Design the left half of a survey drone's body and fin, split on the centre plane; 300 a year. The aircraft weighs 8.8 kg loaded. Sizes are mm: y aft of the spinner tip, z above ground.

Inside are plywood frames, a battery 92 wide, 200 long and 64 high centred at y 204, z 122, and a camera 87 wide at y 416. The shell starts at y 32, on a shaft line at z 133. The fin ends at y 1169, between a skid at z 3 and a head at z 248; its 207 mm rudder hinges at y 1118, centred at z 130.5.

Through the side pass wing sleeves of 21.4 at (349, 170) and 11.4 at (455, 164), a wing harness of two 4 mm leads and one of 2.5 in a 28 x 13.8 opening at (384, 169), a 28 x 13 leg root at (202, 77), a vent at (202, 129) and a 6 mm antenna stem at (536, 205), leaning 36°. The rudder servo's cover, 45.4 long and 38.4 high, sits in the fin's side at (1060, 104.5). Hatches sit above at y 102-252, 345-505 and 570-690, and below at 345-505.

A shell over a metre long, light and closed on one side, suits vacuum forming: ASA in a female tool, then routed and painted. Splitting on the centre plane lets pod and fin draw together, and the pod's back and belly have 1.5° of draft.

The pod's section is an ellipse at nose and tail and nearly a rounded box amidships, where it is 166 mm wide over both halves. That leaves about 31 mm beside the battery's middle for frames and leads. Blends above and below run the pod into the fin from y 916 aft, so there is no sharp inside corner there to start a crack. Ahead of them the fin's nose would meet the pod in a sharp crease, about 10 mm long on the back and 20 mm under the belly, so both corners have a 3 mm radius, which runs aft until the blends cover it.

Walls are 0.75 mm on the pod and 0.85 on the fin; the frames inside give the stiffness. The rim stops 0.08 mm short of the centre plane to leave a glue line. Hatch corners have a 10 mm radius, which spares the thin edge a notch. Sleeve holes are 0.2 mm over size for glue.

CAD program (CadQuery, mm):

```python
"""Left fuselage half."""

import math
import cadquery as cq

BOND = 0.1
RIM = 0.08  # each half shell ends this far from its parting plane
RISER = 3  # straight wall of a forming tool beyond the parting plane
HULL_WALL, FIN_WALL = 0.75, 0.85  # the sheet thins more in the deep pod than in the shallow fin
HULL_DRAFT = 1.5
NOSE_Y = 32
HULL = [  # y, half width, belly, back, fullness of the section (2 is an ellipse)
    (14, 15, 118, 148, 2), (NOSE_Y, 29, 104, 162, 2), (70, 48, 82, 185, 2.3), (130, 66, 65, 205, 2.85),
    (210, 79, 61, 216, 3.1), (320, 83, 63, 219, 3.1), (430, 82, 66, 217, 3.1), (540, 74, 72, 211, 3.05),
    (660, 58, 87, 201, 2.8), (780, 40, 108, 191, 2.4), (900, 28, 124, 185, 2.1), (1010, 19, 133, 178, 2),
    (1124, 10, 141, 165, 2)]
HULL_STATIONS = (14, 22, 32, 45, 61, 80, 103, 130, 163, 200, 240, *range(285, 1100, 50), 1124)
HATCH_CORNER = 10
HATCHES = {  # outline in y, z
    "battery": [(62, 240), (102, 160), (252, 169), (252, 240)],
    "avionics": [(325, 240), (345, 199), (505, 187), (505, 240)],
    "radio": [(552, 240), (570, 190), (690, 179), (690, 240)],
    "camera": [(345, 40), (345, 86), (505, 90), (505, 40)]}
VENT_Y, VENT_Z, VENT_SIZE, VENT_SLIT, VENT_SLIT_PITCH = 202, 129, (45, 30), (3.2, 33), 57
ANTENNA_AT, ANTENNA_LEAN, ANTENNA_STEM = (46, 536, 205), 36, 6
GEAR_TUBE, GEAR_TUBE_WALL = (96, 30, 15), 1  # both legs plug into it
LEG_ROOT, LEG_ROOT_CORNER = tuple(size - 2 * (GEAR_TUBE_WALL + BOND) for size in GEAR_TUBE[1:]), 3
PAD_T = 3
GEAR_FRAME_Y = 217
BATTERY_TRAY_Z = 85
TRAILING_EDGE = 0.7  # height of each skin there
WING_AT, INCIDENCE = (0, 272, 159), 1.3
TAIL_END = 1216
THIN_SHAPE = 0.13
FIN_END, FIN_TOP, FIN_SPIGOT = 1169, 248, 12
FIN_BLEND = [  # y, share of the pod's half height where it starts, reach beyond the pod, depth under both skins
    (916, 0.85, 0.5, 1.5), (936, 0.72, 5, 0.3), (962, 0.58, 9, 0.15), (995, 0.45, 11, 0.15),
    (1035, 0.35, 11, 0.15), (1075, 0.35, 11, 0.15), (1118, 0.35, 9, 0.15)]
NOSE_FILLET = 3  # in the corners where the fin's nose leaves the pod, ahead of the blends
FIN_ROWS = [  # z, leading edge, fullness
    (-10, 1082, 1), (10, 1059, 1), (30, 1036, 1), (58, 1004, 1), (80, 975, 1), (97, 950, 1),
    (112, 921, 1), (128, 887, 1), (152, 864, 1), (174, 884, 1), (187, 912, 1), (198, 939, 1), (218, 972, 1),
    (FIN_TOP - FIN_SPIGOT, 995, 1), (FIN_TOP, 1009, 1), (266, 1027, 1)]
MAIN_JOINER, REAR_JOINER = (20, 76.8, 12.5), (10, 183, 9)  # d, y, z
SLEEVE_WALL, SLEEVE_PLAY = 0.6, 0.2
PLUG = (28, 11.8, 12)
PLUG_Y = 112
PLUG_Z = 13
RUDDER_LENGTH, RUDDER_GAP, RUDDER_CHORD = 207, 1, 51
RUDDER_Z, RUDDER_HORN_Z = 130.5, 118
SHROUD = 0.6
SERVO_BAY = (37, 44)
SERVO_BAY_AT = (-13.5, -58)
SERVO_BAY_WALL = 2.4


def curve(points, ends=None):
    return cq.Edge.makeSpline(points, ends, parameters=list(range(len(points))), scale=False)


def closed(edge, x):
    """The edge, closed by straight lines that run from its ends to x."""
    start, end = edge.startPoint(), edge.endPoint()
    path = [end, cq.Vector(x, end.y, end.z), cq.Vector(x, start.y, start.z), start]
    return cq.Wire.assembleEdges([edge, *(cq.Edge.makeLine(a, b) for a, b in zip(path, path[1:]))])


def block(x0, x1, y0, y1, z0, z1):
    return cq.Workplane(origin=(x0, y0, z0)).box(x1 - x0, y1 - y0, z1 - z0, centered=False)


# half width, belly, back and fullness, each drawn over y
HULL_LINES = [
    cq.Edge.makeSpline([cq.Vector(row[0], row[k], 0) for row in HULL], parameters=[row[0] for row in HULL])
    for k in range(1, 5)]


def hull_row(y, inset=0.0):
    """Half width, belly, back and fullness at y, inset under the outer skin."""
    width, belly, back, fullness = (line.positionAt(y, mode="parameter").y for line in HULL_LINES)
    tangents = [line.tangentAt(y, mode="parameter") for line in HULL_LINES[:3]]
    a, b, c = (inset * math.hypot(1, t.y / t.x) for t in tangents)
    return width - a, belly + b, back - c, max(fullness, 2)


def hull_flank(y, inset):
    """The left side of the section at y, from the back round to the belly."""
    width, belly, back, n = hull_row(y, inset)
    lean, high, points = math.tan(math.radians(HULL_DRAFT)), (back - belly) / 2, []
    for k in range(17):
        across, up = abs(math.sin(k * math.pi / 16)), math.cos(k * math.pi / 16)
        reach = (across ** n + abs(up) ** n) ** (-1 / n)
        x = width * reach * across
        points.append(cq.Vector(x, y, belly + high + (high - lean * x) * reach * up))
    step = width * math.pi / 16
    return curve(points, [cq.Vector(1, 0, -lean) * step, cq.Vector(-1, 0, -lean) * step])


def hull_x(y, z, inset):
    """Half width of the pod at that height."""
    width, belly, back, n = hull_row(y, inset)
    high, x = (back - belly) / 2, 0
    for _ in range(6):
        x = width * (1 - abs((z - belly - high) / (high - math.tan(math.radians(HULL_DRAFT)) * x)) ** n) ** (1 / n)
    return x


def hull_half(inset=0.0):
    """The left half of the pod, running on past the parting plane."""
    stations = HULL_STATIONS[bool(inset):]
    return cq.Solid.makeLoft([closed(hull_flank(y, inset), -RISER - 3 * inset) for y in stations])


def station_at(z):
    a, b = next((a, b) for a, b in zip(FIN_ROWS, FIN_ROWS[1:]) if z <= b[0])
    return tuple(p + (q - p) * (z - a[0]) / (b[0] - a[0]) for p, q in zip(a, b))


def fin_x(station, y, inset=0.0):
    """Half thickness of the fin at y, inset under the outer skin."""
    _, nose, full = station

    def outer(y):
        s = max((y - nose) / (FIN_END - nose), 0)
        return full * (FIN_END - nose) * math.sqrt(s) * (1 - s) * THIN_SHAPE + TRAILING_EDGE * s

    return outer(y) - inset * math.hypot(1, (outer(y + 0.01) - outer(y)) / 0.01)


def fin_flank(station, inset, sweep):
    """The left side of the section, from the leading edge to the trailing edge."""
    z, y1 = station[0] - inset * math.sin(sweep), FIN_END - inset
    y0 = station[1] + inset * math.cos(sweep)
    ys = [y0 + (y1 - y0) * (1 - math.cos(k * math.pi / 28)) for k in range(1, 15)]
    return curve([cq.Vector(0, y0, z), *(cq.Vector(fin_x(station, y, inset), y, z) for y in ys)])


def fin_half(inset=0.0):
    """The left side of the fin, running on past the parting plane."""
    sections = []
    for k, station in enumerate(FIN_ROWS):
        a, b = FIN_ROWS[max(k - 1, 0)], FIN_ROWS[min(k + 1, len(FIN_ROWS) - 1)]
        edge = fin_flank(station, inset, math.atan2(b[1] - a[1], b[0] - a[0]))
        sections.append(closed(edge, -(RISER + 1 + 4 * inset)))
    return cq.Solid.makeLoft(sections)


WING_PLACE = cq.Location(WING_AT, (1, 0, 0), -INCIDENCE)


def wing_spot(y, z):
    """Where a point of the wing's root lies, seen from the side."""
    return (WING_PLACE * cq.Location((0, y, z))).toTuple()[0][1:]


def sleeve_d(d):
    return d + SLEEVE_PLAY + 2 * SLEEVE_WALL


def window(y, z, length, height, corner):
    """A cutter with rounded corners, right through the side."""
    return (cq.Workplane("YZ", origin=(0, y, z)).rect(length, height).extrude(100, both=True)
            .edges("|X").fillet(corner))


def hull_cutouts():
    """All that is trimmed from a fuselage half, seen from the side."""
    holes = window(VENT_Y, VENT_Z, *VENT_SIZE, 1.55)
    for k in (-1, 1):
        holes = holes.union(window(VENT_Y + k * VENT_SLIT_PITCH / 2, VENT_Z, *VENT_SLIT, 1.55))
    for d, joiner_y, joiner_z in (MAIN_JOINER, REAR_JOINER):
        y, z = wing_spot(joiner_y, joiner_z)
        holes = holes.union(
            cq.Workplane("YZ", origin=(0, y, z)).circle(sleeve_d(d) / 2 + BOND).extrude(100, both=True))
    holes = holes.union(window(*wing_spot(PLUG_Y, PLUG_Z), PLUG[0], PLUG[1] + 2, 4))  # wing harness
    holes = holes.union(window(
        GEAR_FRAME_Y - BOND - GEAR_TUBE[1] / 2, BATTERY_TRAY_Z - BOND - GEAR_TUBE[2] / 2,
        LEG_ROOT[0] + 0.4, LEG_ROOT[1] + 0.4, LEG_ROOT_CORNER + 0.2))

    # rudder and its servo
    hinge_y = FIN_END - RUDDER_CHORD
    ends = [station_at(RUDDER_Z + k * RUDDER_LENGTH / 2) for k in (-1, 1)]
    radius = round(min(fin_x(station, hinge_y) for station in ends), 1)
    chord = RUDDER_CHORD + 30
    holes = holes.union(window(
        hinge_y - SHROUD * radius + chord / 2, RUDDER_Z, chord, RUDDER_LENGTH + 2 * RUDDER_GAP, 2.1))
    holes = holes.union(window(
        hinge_y + SERVO_BAY_AT[1], RUDDER_HORN_Z + SERVO_BAY_AT[0],
        SERVO_BAY[1] + SERVO_BAY_WALL, SERVO_BAY[0] + SERVO_BAY_WALL, 3))

    for outline in HATCHES.values():
        holes = holes.union(
            cq.Workplane("YZ").polyline(outline).close().extrude(100, both=True).edges("|X").fillet(HATCH_CORNER))
    return holes


def fin_blend(side, hull_inset=0.0, fin_inset=0.0):
    """Fills the corner between the pod and the fin, above (side 1) or below."""
    sections = []
    for y, share, reach, sunk in FIN_BLEND:
        _, belly, back, _ = hull_row(y)
        low, high = ((belly + back) / 2 + side * rise
                     for rise in (share * (back - belly) / 2, (back - belly) / 2 + reach))
        pod = [cq.Vector(hull_x(y, z, hull_inset) - sunk, y, z) for z in (low, low + side * 0.1)]
        fin = [cq.Vector(fin_x(station_at(z), y, fin_inset) - sunk, y, z) for z in (high, high + side * 0.1)]
        edge = curve([pod[0], fin[0]], [(b - a).normalized() * abs(high - low) for a, b in (pod, fin)])
        sections.append(closed(edge, -2.5))
    return cq.Solid.makeLoft(sections)


def round_nose_corners(body):
    """Rounds the corners between the pod and the fin's nose, back to where the blends cover them."""
    start, end = min(nose for _, nose, _ in FIN_ROWS), FIN_BLEND[1][0]

    def in_corner(edge):
        middle = edge.positionAt(0.5)
        return middle.x > RIM and start < middle.y < end - 1

    rear = cq.Workplane(obj=body).intersect(block(RIM / 2, 100, end, 2 * TAIL_END, -20, 300))
    return (cq.Workplane(obj=body)
            .intersect(block(RIM / 2, 100, 0, end, -20, 300))
            .edges().filter(in_corner).fillet(NOSE_FILLET)
            .union(rear)
            .val())


def fuselage_half_body(hull_inset=0.0, fin_inset=0.0):
    body = hull_half(hull_inset).fuse(fin_half(fin_inset))
    if not hull_inset:  # only the outside has a notch there
        body = round_nose_corners(body)
    for side in (1, -1):
        body = body.fuse(fin_blend(side, hull_inset, fin_inset))
    return body


def make_left_fuselage_half():
    antenna = (cq.Workplane(origin=ANTENNA_AT).transformed(rotate=(0, ANTENNA_LEAN, 0))
               .circle(ANTENNA_STEM / 2 + 0.25).extrude(10, both=True))
    return (cq.Workplane(obj=fuselage_half_body())
            .cut(cq.Workplane(obj=fuselage_half_body(HULL_WALL, FIN_WALL)))
            .intersect(block(RIM, 100, NOSE_Y, TAIL_END, PAD_T, FIN_TOP))
            .cut(hull_cutouts())
            .cut(antenna))


result = make_left_fuselage_half()
```
